- Drives the first gear stage of a robot's turning axis, straight from a servo motor's shaft.
- Datum: the motor's flange face, measured along the shaft.
- Shaft: 31.96 mm, from a 40 mm shoulder at 10 mm to its end at 68 mm, with a 10 mm wide key that reaches 19 mm from the axis, and an M10 thread in the end.
- Mating gear: module 3, 92 teeth, 20° pressure angle, between 37 and 67 mm; centres 172.5 mm apart. Tooth play 0.3 mm in all.
- The pinion goes in on its motor's shaft, through an 82 mm hole.
- Torque: 52 N m steady, 125 N m peak, both ways, up to 3,000 rpm, in grease.
- Fitters change it on site with hand tools; no force may pass through the motor's bearings.
- 300 a year.

Centres of 172.5 mm at module 3 leave 115 teeth in all, so this gear has 23. Its 75 mm tip circle passes the 82 mm hole.

The teeth are 34 mm wide, 2 mm more than the mating gear at each end, so a small axial error costs no contact. At 125 N m the tooth force is 125 / 0.0345 = 3.6 kN, about 120 MPa at the root by Lewis's formula. Case-hardened 16MnCr5 carries that both ways and resists wear.

It must go on without a press, so the bore slides over shaft and key. A 52 mm collar carries the body back to the shoulder. At 59 mm long, the pinion stands 1 mm past the shaft's end, so a washer and end screw clamp it against the shoulder rather than against the shaft.

It is turned, broached, hobbed and hardened, and the bore is ground last. Between keyway and tooth root 11 mm of metal remain.

The part in CadQuery (millimetres):

```python
"""A1 pinion. z = 0 is its toothed end, 69 mm from the motor's flange face; z runs toward the motor."""

import math
import cadquery as cq

LEAD_IN = 0.8


def polar(radius, angle):
    return radius * math.cos(math.radians(angle)), radius * math.sin(math.radians(angle))


shaft, reach, key = 32, 68, 10
module, teeth, width = 3, 23, 34
BACKLASH, KEY_HIGH = 0.15, 3.3
rim_d, rim_length = 75, 34
hub_d, hub_length = 52, 25
bore_d = 32

# with a lead-in on each edge
blank = (
    cq.Workplane("XY")
    .circle(rim_d / 2)
    .extrude(rim_length)
    .edges("%CIRCLE")
    .chamfer(LEAD_IN)
    .faces(">Z")
    .workplane(origin=(0, 0, rim_length))
    .circle(hub_d / 2)
    .extrude(hub_length)
    .faces(">Z")
    .edges()
    .chamfer(LEAD_IN)
    .faces(">Z")
    .workplane(origin=(0, 0, rim_length + hub_length))
    .hole(bore_d)
    .edges(cq.selectors.RadiusNthSelector(0))
    .chamfer(LEAD_IN)
)

pitch, pressure = module * teeth / 2, math.radians(20)
base, root, tip = pitch * math.cos(pressure), pitch - 1.25 * module, pitch + 1.1 * module


def flank(radius, hand):
    roll = math.acos(min(base / radius, 1))
    half_gap = (math.pi * module / 2 + BACKLASH) / (2 * pitch) + math.tan(roll) - roll - math.tan(pressure) + pressure
    return polar(radius, hand * math.degrees(half_gap))


gap = (
    cq.Workplane("XY")
    .moveTo(*flank(root, -1))
    .lineTo(*flank(base, -1))
    .threePointArc(flank(pitch, -1), flank(tip, -1))
    .lineTo(*flank(tip, 1))
    .threePointArc(flank(pitch, 1), flank(base, 1))
    .lineTo(*flank(root, 1))
    .close()
    .extrude(width)
)

wheel = blank
for k in range(teeth):
    wheel = wheel.cut(gap.rotate((0, 0, 0), (0, 0, 1), (180 + 360 * k) / teeth))

keyway = cq.Workplane("XY").box(shaft / 2 + KEY_HIGH, key, reach, centered=(False, True, False))

result = wheel.cut(keyway)
```
